- End piece of a toy quadcopter's arm: it holds motor, gears and propeller shaft, and is the foot. Datum: the shaft's axis at the ground; x points outward.
- Arm: 5 mm square tube along x, axis at z = 45, end at x = -34; its wires go on to motor and lamp.
- Motor: 15.5 across, 12 over flats, 27 long, axis at x = -19, front face down at z = 34. Its 6.8 mm pinion reaches to z = 26. It gets hot.
- Gear wheel: 33.2 across, z = 27 to 30; hub from z = 24 to 32. Grit must come out.
- Shaft: 3 mm, in two 3 x 7 x 3 ball bearings. Propeller hub starts at z = 63.
- Lamp: 3 mm LED, facing down.
- A cover needs two 1.7 mm screws at x = -42 and -37, seats at z = 54.8.
- Loads: thrust 1.75 N; hard landing 19 N on this foot, at which runners under the battery touch the ground too.
- 120,000 a year.

Gear centres are safest inside one piece, so a single PA6 moulding holds motor and bearings. Nylon bears the heat and is tough enough for a foot. It swells in damp air, which adds a little backlash.

A tower carries the bearings at z = 32 to 35 and 54 to 57, 22 mm apart. Crush ribs hold their outer rings, so moulding scatter matters less.

The motor is pressed between four ribs, 0.24 tight, in a sleeve that follows its flats and so stops it turning. The sleeve is a closed hoop for 11 mm; above that the flats lie bare to the propeller's wash.

The tube enters a 27 mm deep socket, formed by the tool's one slide. Its ribs grip the last 6 mm, and glue fills the rest. A chamber behind it lets the wires out, over the lamp's hole.

A wall rings the wheel but leaves it open below for a brush. Two legs and a strut lead down to a half hoop, 46 across, as the foot.

The model, in build123d:

```python
"""Pod frame."""

import functools
import math
from build123d import *

ROD_Z = 45
DRAFT = 1  # injection mouldings
FINE_DRAFT = 0.75  # bores, towers and ribs
LEAD_IN = 0.3
UP = (Align.CENTER, Align.CENTER, Align.MIN)
MODULE = 0.5
PINION_TEETH = 11
WHEEL_TEETH = 65
MOTOR_X = -MODULE * (PINION_TEETH + WHEEL_TEETH) / 2  # the mesh runs free in a frame fresh from the mould; in room air the nylon swells, and adds backlash
BEARING_H = 3
TOWER_BOTTOM, TOWER_TOP = 32, 57
MOTOR_D = 15.5
MOTOR_FLATS = 12
ROD = 5
POD_FLOOR_X = -34  # the floor of the pod's socket
SOCKET_BOTTOM, SOCKET_TOP, SOCKET_W, SOCKET_MOUTH_X = ROD_Z - 4, ROD_Z + 4, 8, -61
SEAT_RIB, SEAT_RIB_PITCH, SEAT_DRAFT = 0.5, 3.2, 0.55
ROD_PLAY, ROD_GRIP, GRIP_LENGTH = 0.06, 0.09, 6  # between the ribs: play at the mouth, and interference over the last few millimetres
WALL = 1.4
GUARD_R, BULGE_R, GUARD_BOTTOM, GUARD_TOP = 20, 9.4, 26, 34
SPOKE_W, RIB_W, RIB_R, RIB_TOP = 2, 1.4, 15, 46
TOWER_D, TOWER_BORE = 10.2, 5.4
BEARING_SEAT, BEARING_GRIP, BEARING_RIBS = 7.1, 6.9, 8  # crush ribs hold the outer ring
SLEEVE_WALL, SLEEVE_TOP, SLEEVE_SLOT_W, SLEEVE_SLOT_Z, MOTOR_PLAY, PINION_HOLE = 1.45, 53, 8.6, 45, 0.1, 7.4
MOTOR_GRIP, MOTOR_RIB_ANGLE, MOTOR_RIB_LEAD = 0.24, 28, 3  # four crush ribs hold the can, also when the nylon is damp and warm
HOOP_R, HOOP_WALL, HOOP_H, STRUT_W = 23, 2, 5, 6
LEG_UNDER = ((-19, GUARD_BOTTOM), (-15, GUARD_BOTTOM), (1, 0))  # lower edge of the legs, from the side
LEG_OVER = ((-19, TOWER_BOTTOM), (-11, TOWER_BOTTOM), (6, HOOP_H))
BLOCK_X, BLOCK_BOTTOM = -44.4, 34
BLOCK_UNDER = ((-28.8, GUARD_BOTTOM), (-29.4, BLOCK_BOTTOM), (BLOCK_X, BLOCK_BOTTOM), (BLOCK_X - 0.2, SOCKET_BOTTOM), (SOCKET_MOUTH_X, SOCKET_BOTTOM))
CHAMBER_W, CHAMBER_END = 4.2, -28.4  # room for the wires
LAMP_X = -31.4
LAMP_D = 3
COVER_SCREWS_X = (-42, -37)
SMALL_PILOT = 1.3
SMALL_BOSS = 4
COVER_WALL = 1.2
COVER_SEAT = 56
GLUE_GAP = 0.1


def slope(angle):
    return math.tan(math.radians(angle))


def drafted(sketch, z0, z1, angle, neutral=None):
    """A prism of a flat sketch from z0 to z1. It has the sketch's size at z0 (or at neutral), and narrows toward z1."""
    with BuildPart() as prism:
        extrude(Pos(0, 0, z0) * sketch, z1 - z0, dir=(0, 0, 1))
        sides = [f for f in prism.faces() if abs(f.normal_at().Z) < 0.5]
        draft(sides, Plane((0, 0, z0 if neutral is None else neutral), z_dir=(0, 0, z1 - z0)), angle)
    return prism.part


def side_prism(points, width):
    """An outline seen from the side (x, z), drawn out along y to both sides."""
    with BuildPart() as prism:
        with BuildSketch(Plane.XZ):
            Polygon(*points, align=None)
        extrude(amount=width / 2, both=True)
    return prism.part


def tapered(points, width, z, angle):
    """A side outline whose two cheeks are width apart at the height z, and lean together above it."""
    with BuildPart() as block:
        add(side_prism(points, width))
        draft(block.faces().filter_by(Axis.Y), Plane.XY.offset(z), angle)
    return block.part


def turned(points):
    """A half section (r, z) revolved about z."""
    with BuildPart() as ring:
        with BuildSketch(Plane.XZ):
            Polygon(*points, align=None)
        revolve(axis=Axis.Z)
    return ring.part


def boss(x, y, d, z0, z1, angle=DRAFT):
    """A round boss or pin, d across at z0, that narrows toward z1."""
    r0, r1 = d / 2, d / 2 - abs(z1 - z0) * slope(angle)
    return Pos(x, y) * turned([(0, z0), (r0, z0), (r1, z1), (0, z1)])


def pilot(x, y, d, z0, z1, angle=0):
    """A cored hole from its mouth at z0 to z1, with a lead-in; a deep one has draft, and is d across half way down."""
    way, lean = math.copysign(LEAD_IN, z1 - z0), abs(z1 - z0) / 2 * slope(angle)
    return Pos(x, y) * turned([(0, z0), (d / 2 + lean + LEAD_IN, z0), (d / 2 + lean, z0 + way), (d / 2 - lean, z1), (0, z1)])


def rod_socket(x_mouth, x_end, reach=0):
    """The square seat of a rod, along x: a drafted bore with two crush ribs on each face, which guide the rod and grip its end
    near the corners, so that the pod can't twist; reach draws it on outside."""
    way, depth = math.copysign(1, x_end - x_mouth), abs(x_end - x_mouth)
    floor, guide, grip = ROD + 0.2, ROD + ROD_PLAY, ROD - ROD_GRIP
    mouth, grip_x = floor + 2 * depth * slope(SEAT_DRAFT), x_end - way * GRIP_LENGTH

    def square_loft(*steps):
        with BuildPart() as bore:
            for x, size in steps:
                with BuildSketch(Plane((x, 0, ROD_Z), x_dir=(0, 1, 0), z_dir=(1, 0, 0))):
                    Rectangle(size, size)
            loft(ruled=True)
        return bore.part

    with BuildPart() as socket:
        add(square_loft((x_mouth, mouth), (x_end, floor)))
        for across in (SEAT_RIB_PITCH / 2, -SEAT_RIB_PITCH / 2):
            with Locations(((x_mouth + x_end) / 2, across, ROD_Z)):
                Box(depth, SEAT_RIB, 2 * ROD, mode=Mode.SUBTRACT)
            with Locations(((x_mouth + x_end) / 2, 0, ROD_Z + across)):
                Box(depth, 2 * ROD, SEAT_RIB, mode=Mode.SUBTRACT)
        add(square_loft(*[(x_mouth - way * reach, mouth)] * bool(reach), (x_mouth, mouth), (x_mouth + way * 2 * LEAD_IN, guide), (grip_x - way, guide), (grip_x, grip), (x_end, grip)))
    return socket.part


def motor_outline(more):
    with BuildSketch() as outline:
        Circle(MOTOR_D / 2 + more)
        Rectangle(2 * MOTOR_D, MOTOR_FLATS + 2 * more, mode=Mode.INTERSECT)
    return outline.sketch


def guard(less, top):
    """The wall round wheel and pinion, or with less the room inside it."""
    with BuildSketch() as outline:
        Circle(GUARD_R - less)
        with Locations((MOTOR_X, 0)):
            Circle(BULGE_R - less)
    return drafted(outline.sketch, GUARD_BOTTOM, top, DRAFT)


def pod_foot():
    """Two legs and a strut that end in a half hoop."""
    inside = GUARD_R - WALL / 2
    with BuildPart() as foot:
        add(side_prism([*LEG_UNDER, (2 * HOOP_R, 0), (2 * HOOP_R, HOOP_H), *LEG_OVER[::-1]], 4 * HOOP_R))
        add(tapered([(HOOP_R / 2, 0), (2 * HOOP_R, 0), (2 * HOOP_R, TOWER_BOTTOM), (HOOP_R / 2, TOWER_BOTTOM)], STRUT_W, 0, DRAFT))
        add(turned([(HOOP_R - HOOP_WALL, 0), (HOOP_R, 0), (GUARD_R + WALL, TOWER_BOTTOM), (inside, TOWER_BOTTOM), (inside, GUARD_BOTTOM), (GUARD_R, GUARD_BOTTOM)]), mode=Mode.INTERSECT)
    return foot.part


def bearing_seat(mouth, shoulder):
    with BuildPart() as seat:
        add(pilot(0, 0, BEARING_SEAT, mouth, shoulder))
        with Locations((0, 0, (mouth + shoulder) / 2)), PolarLocations(BEARING_SEAT / 2, BEARING_RIBS):
            Box(2, 2 * SEAT_RIB, BEARING_H, mode=Mode.SUBTRACT)
        way = math.copysign(LEAD_IN, shoulder - mouth)
        add(turned([(0, mouth), (BEARING_SEAT / 2 + LEAD_IN, mouth), (BEARING_SEAT / 2, mouth + way), (BEARING_GRIP / 2, mouth + 2 * way), (BEARING_GRIP / 2, shoulder), (0, shoulder)]))
    return seat.part


def lower_seat():
    return bearing_seat(TOWER_BOTTOM, TOWER_BOTTOM + BEARING_H)


def block_pocket():
    with BuildSketch() as pocket, Locations(((BLOCK_X + POD_FLOOR_X) / 2, 0)):
        Rectangle(POD_FLOOR_X - BLOCK_X - 2 * WALL, SOCKET_W - 2 * WALL)
    return drafted(pocket.sketch, BLOCK_BOTTOM, SOCKET_BOTTOM, DRAFT)


def motor_ribs():
    """Crush ribs in the sleeve, with a long lead-in."""
    grip, root, top = (MOTOR_D - MOTOR_GRIP) / 2, MOTOR_D / 2 + SLEEVE_WALL / 2, SLEEVE_TOP - 2 * LEAD_IN
    with BuildPart() as ribs:
        add(turned([(grip, GUARD_TOP), (root, GUARD_TOP), (root, top), (grip + 2 * LEAD_IN, top), (grip, top - MOTOR_RIB_LEAD)]))
        with BuildSketch():
            for angle in (MOTOR_RIB_ANGLE, -MOTOR_RIB_ANGLE):
                Rectangle(2 * MOTOR_D, 2 * SEAT_RIB, rotation=angle)
        extrude(amount=SLEEVE_TOP, mode=Mode.INTERSECT)
    return ribs.part


@functools.cache
def make_pod_frame():
    joint_x = MOTOR_X - MOTOR_D / 2 + WALL
    with BuildPart() as pod:
        add(guard(0, GUARD_TOP))
        add(pod_foot())
        add(tapered([(joint_x, GUARD_BOTTOM), *BLOCK_UNDER, (SOCKET_MOUTH_X + 0.1, SOCKET_TOP), (joint_x, SOCKET_TOP)], SOCKET_W, BLOCK_BOTTOM, FINE_DRAFT))
        add(guard(WALL, GUARD_TOP), mode=Mode.SUBTRACT)
        # Spokes and the motor's floor
        with BuildSketch(Plane.XY.offset(TOWER_BOTTOM)):
            Rectangle(2 * GUARD_R - WALL, SPOKE_W)
            Rectangle(SPOKE_W, 2 * GUARD_R - WALL)
            Circle(TOWER_D / 2)
            with Locations((MOTOR_X, 0)):
                Circle(BULGE_R - LEAD_IN)
        extrude(amount=GUARD_TOP - TOWER_BOTTOM)
        # Bearing tower with its ribs
        add(boss(0, 0, TOWER_D, GUARD_TOP, TOWER_TOP, FINE_DRAFT))
        rib = tapered([(0, GUARD_TOP), (RIB_R, GUARD_TOP), (TOWER_D / 2 - 1, RIB_TOP), (0, RIB_TOP)], RIB_W, GUARD_TOP, FINE_DRAFT)
        with PolarLocations(0, 3, -90, 270):
            add(rib)
        add(tapered([(MOTOR_X, GUARD_TOP), (0, GUARD_TOP), (0, SLEEVE_TOP), (MOTOR_X, SLEEVE_TOP)], SPOKE_W, GUARD_TOP, FINE_DRAFT))
        add(boss(0, 0, TOWER_BORE, TOWER_BOTTOM, TOWER_TOP, -FINE_DRAFT), mode=Mode.SUBTRACT)
        add(lower_seat(), mode=Mode.SUBTRACT)
        add(bearing_seat(TOWER_TOP, TOWER_TOP - BEARING_H), mode=Mode.SUBTRACT)
        # Motor sleeve: a closed hoop backs the ribs; above it the flats and the brush end lie bare, so that the propeller's wash cools the can
        with Locations((MOTOR_X, 0)):
            add(drafted(motor_outline(SLEEVE_WALL), GUARD_TOP, SLEEVE_TOP, FINE_DRAFT))
            add(drafted(motor_outline(MOTOR_PLAY), GUARD_TOP, SLEEVE_TOP, -FINE_DRAFT), mode=Mode.SUBTRACT)
            add(motor_ribs())
            half = SLEEVE_SLOT_W / 2
            add(side_prism([(-half, SLEEVE_SLOT_Z), (half, SLEEVE_SLOT_Z), (half + 0.3, SLEEVE_TOP), (-half - 0.3, SLEEVE_TOP)], 2 * BULGE_R), mode=Mode.SUBTRACT)
        with Locations((MOTOR_X, 0, TOWER_BOTTOM)):
            Cylinder(PINION_HOLE / 2, GUARD_TOP - TOWER_BOTTOM, align=UP, mode=Mode.SUBTRACT)
        # Rod socket, wire chamber and lamp
        for x in COVER_SCREWS_X:
            add(boss(x, 0, SMALL_BOSS, SOCKET_TOP, COVER_SEAT - COVER_WALL))
            add(pilot(x, 0, SMALL_PILOT, COVER_SEAT - COVER_WALL, SOCKET_TOP), mode=Mode.SUBTRACT)  # blind, over the socket's roof
        add(rod_socket(SOCKET_MOUTH_X, POD_FLOOR_X), mode=Mode.SUBTRACT)
        add(block_pocket(), mode=Mode.SUBTRACT)
        with BuildSketch(mode=Mode.PRIVATE) as chamber, Locations(((POD_FLOOR_X + CHAMBER_END) / 2, 0)):
            Rectangle(CHAMBER_END - POD_FLOOR_X, CHAMBER_W)
        add(drafted(chamber.sketch, BLOCK_BOTTOM + WALL, SOCKET_TOP, -FINE_DRAFT), mode=Mode.SUBTRACT)
        with Locations((LAMP_X, 0, BLOCK_BOTTOM)):  # the lamp's dome is its lead-in
            Cylinder(LAMP_D / 2 + GLUE_GAP, WALL, align=UP, mode=Mode.SUBTRACT)
    return pod.part


result = make_pod_frame()
```
